Under a painting robot's turret a steel dog slides between two rubber buffers and stops the turning arm. This part holds all three.

- Datum: a flat pad under the turret, at a point 94 from the turning axis; x radial, y tangential, mm.
- Dog: body 34.8 wide (x), 40 long (y), 23.9 deep from the pad. A 25.4 wide neck continues to 40 below the pad. It must slide along y and never drop out.
- Buffers: 25 diameter, 30 long, one on each end of the dog, axes 16 below the pad, each squeezed 0.3 at rest.
- Blow: 16 kN along y, striking about 37 below the pad; the dog travels 17.
- The pad has M6 threads at (±14, ±58) and hardened 10 mm pins, 12 proud, at (0, ±58).
- A fixed tooth passes 33 below the pad. The turret's neck is 24 inward.
- 200 a year, in overspray.

A 16 kN blow on a compact block calls for steel. The block is milled from both sides of 42CrMo4 flat bar, bought quenched and tempered, and painted outside. Shared by two pins, the load bears on each hole with 8,000 / (10 × 12) = 67 MPa. The top face, the room, the slot and the pin holes are masked, and the dog is greased: a coat of 0.06 to 0.1 mm would take most of its play of 0.1 mm a side, and keep the pins out.

The block is 44 x 132 x 30 mm and clears the fixed tooth by 3 mm. From above, a room 35 mm wide and 99.4 mm long takes the dog and buffers: 40 + 2 × 30, less 0.6 mm of squeeze. It is 24 mm deep.

From below, a 26 mm slot lets the neck through and leaves two ledges, 6 mm thick and 50 mm long, on which the dog hangs. Beyond the ledges the slot opens to the full 35 mm, because the buffers reach 28.5 mm below the pad and swell when squeezed. At 17 mm of travel a buffer swells to 25 × √(30 / 12.7) = 38 mm. Between walls 35 mm apart it would jam, and stop the dog more stiffly than a free one. So above the slot the room widens to 40 mm round each buffer, for 19 mm of its length. The slot can stay at 35 mm: it begins 8 mm below the buffer's axis, where the swollen buffer is no wider.

The pad, 16 mm above that axis, would press on the buffer too. The turret's designer is asked for a hollow in it over each buffer, 28 mm wide (x), 10 mm long (y) and 4 mm deep, centred at (0, ±43). It begins 1 mm beyond the dog's travel, and leaves 5 mm of metal beside the pin.

A buffer whose ends cling to the steel bulges further than 38 mm in its middle, and may still touch. So before the arm runs at full speed, a buffer must be pressed in the cradle while that is screwed to its pad: it has to take the turning arm's 91 J without passing 16 kN. If it takes less, the arm's turning speed must be lowered to suit.

The 16.3 mm end walls take the buffers' push and hold the screws and pins. The blow also tips the dog, which pulls the ledges down with 16 × 21/40 = 8.4 kN. Four M6 screws carry that easily.

The neck leaves no space for a wider block, so the side walls beside the buffers are only 2 mm thick, on a foot of 4.5 x 6 mm: 75 mm² each. They pass half the blow to the far pin, with 4,000 / 75 = 53 MPa, and the pull on the ledges bends them with 8,400 / 4 × 28 / 360 = 163 MPa. C45 yields at about 305 MPa, which leaves little for a buffer that leans on them as well. 42CrMo4 yields at 650 MPa.

CAD program (CadQuery, mm):

```python
"""Stop cradle. x and y run from the turning axis, z is the height above the floor: the brief's datum lies at (94, 0, 326)."""

import math
import cadquery as cq

SLIDE = 0.01  # added to the pins' holes, so that the block slides onto the pins
CLEAR = {3: 3.4, 4: 4.5, 5: 5.5, 6: 6.6, 8: 9, 12: 13.5}
SUNK = {3: 6, 4: 8, 5: 10, 6: 11, 8: 14}  # counterbores
POINT = 0.3  # length of a drill's point, in diameters
BUFFER_LENGTH = 30
STOP_DOWEL = 10
SHORT_DOWEL = 24
DOG_X = 94
DOG = (35, 40)
DOG_NECK = 26
CRADLE = (44, 132)
CRADLE_Z = (296, 326)
LEDGE = 302
PRELOAD = 0.3
SWELL = (40, 19)  # width and length of the room round a squeezed buffer, which swells to 38
CRADLE_HOLES = (28, 116)  # four screws, and a dowel between each pair
ROOM_R = 4.2  # corners of the room
CUTTER_R = 4.1  # cutter of the slot
LEDGE_R = 1  # corners of the ledges

DOG_ROOM = DOG[1] + 2 * (BUFFER_LENGTH - PRELOAD)
CRADLE_HEADS = CRADLE_Z[0] + 6.5

low, high = CRADLE_Z


def pocket(size, y=0):
    """A pocket with rounded corners, from the ledge to the top."""
    return (
        cq.Workplane("XY", origin=(DOG_X, y, LEDGE))
        .rect(*size)
        .extrude(high - LEDGE)
        .edges("|Z")
        .fillet(ROOM_R)
    )


# room for the dog and buffers
room = pocket((DOG[0], DOG_ROOM))
for k in (-1, 1):
    room = room.union(pocket(SWELL, k * (DOG_ROOM - SWELL[1] - 1) / 2))  # 0.5 short of the end walls

# slot: the room less the ledges, as far as the cutter reaches
w, l, n = DOG[0] / 2, DOG_ROOM / 2, DOG_NECK / 2
wr, lr = w - ROOM_R, l - ROOM_R
ledge_x, ledge_y = n + LEDGE_R, (DOG[1] + 10) / 2 - LEDGE_R  # centre of a ledge's corner
reach = CUTTER_R + LEDGE_R
dx = w - CUTTER_R - ledge_x  # from there to the cutter's centre
dy = math.sqrt(reach**2 - dx**2)
side_y = ledge_y + dy
touch_x, touch_y = ledge_x + dx * LEDGE_R / reach, ledge_y + dy * LEDGE_R / reach

slot = (
    cq.Workplane("XY", origin=(DOG_X, 0, low))
    .moveTo(n, -ledge_y)
    .lineTo(n, ledge_y)
    .tangentArcPoint((touch_x, touch_y), relative=False)
    .tangentArcPoint((w, side_y), relative=False)
    .lineTo(w, lr)
    .tangentArcPoint((wr, l), relative=False)
    .lineTo(-wr, l)
    .tangentArcPoint((-w, lr), relative=False)
    .lineTo(-w, side_y)
    .tangentArcPoint((-touch_x, touch_y), relative=False)
    .tangentArcPoint((-n, ledge_y), relative=False)
    .lineTo(-n, -ledge_y)
    .tangentArcPoint((-touch_x, -touch_y), relative=False)
    .tangentArcPoint((-w, -side_y), relative=False)
    .lineTo(-w, -lr)
    .tangentArcPoint((-wr, -l), relative=False)
    .lineTo(wr, -l)
    .tangentArcPoint((w, -lr), relative=False)
    .lineTo(w, -side_y)
    .tangentArcPoint((touch_x, -touch_y), relative=False)
    .tangentArcPoint((n, -ledge_y), relative=False)
    .close()
    .extrude(LEDGE + 0.5 - low)
)

# dowel hole: reamed, with the drill's point below
r = (STOP_DOWEL + SLIDE) / 2
core = (STOP_DOWEL - 0.2) / 2
depth = SHORT_DOWEL / 2 + 1
dowel = (
    cq.Workplane("XZ")
    .polyline([(0, 0), (r, 0), (r, -depth), (core, -depth), (core, -depth - 1), (0, -depth - 1 - 2 * POINT * core)])
    .close()
    .revolve(360, (0, 0, 0), (0, 1, 0))
)

piece = (
    cq.Workplane("XY", origin=(DOG_X, 0, low))
    .rect(*CRADLE)
    .extrude(high - low)
    .cut(room)
    .cut(slot)
)
for k in (-1, 1):
    piece = piece.cut(dowel.translate((DOG_X, k * CRADLE_HOLES[1] / 2, high)))

# screws, with their heads let in from below
result = (
    piece.faces("<Z")
    .workplane(origin=(DOG_X, 0, low))
    .rarray(CRADLE_HOLES[0], CRADLE_HOLES[1], 2, 2)
    .cboreHole(CLEAR[6], SUNK[6], CRADLE_HEADS - low)
)
```
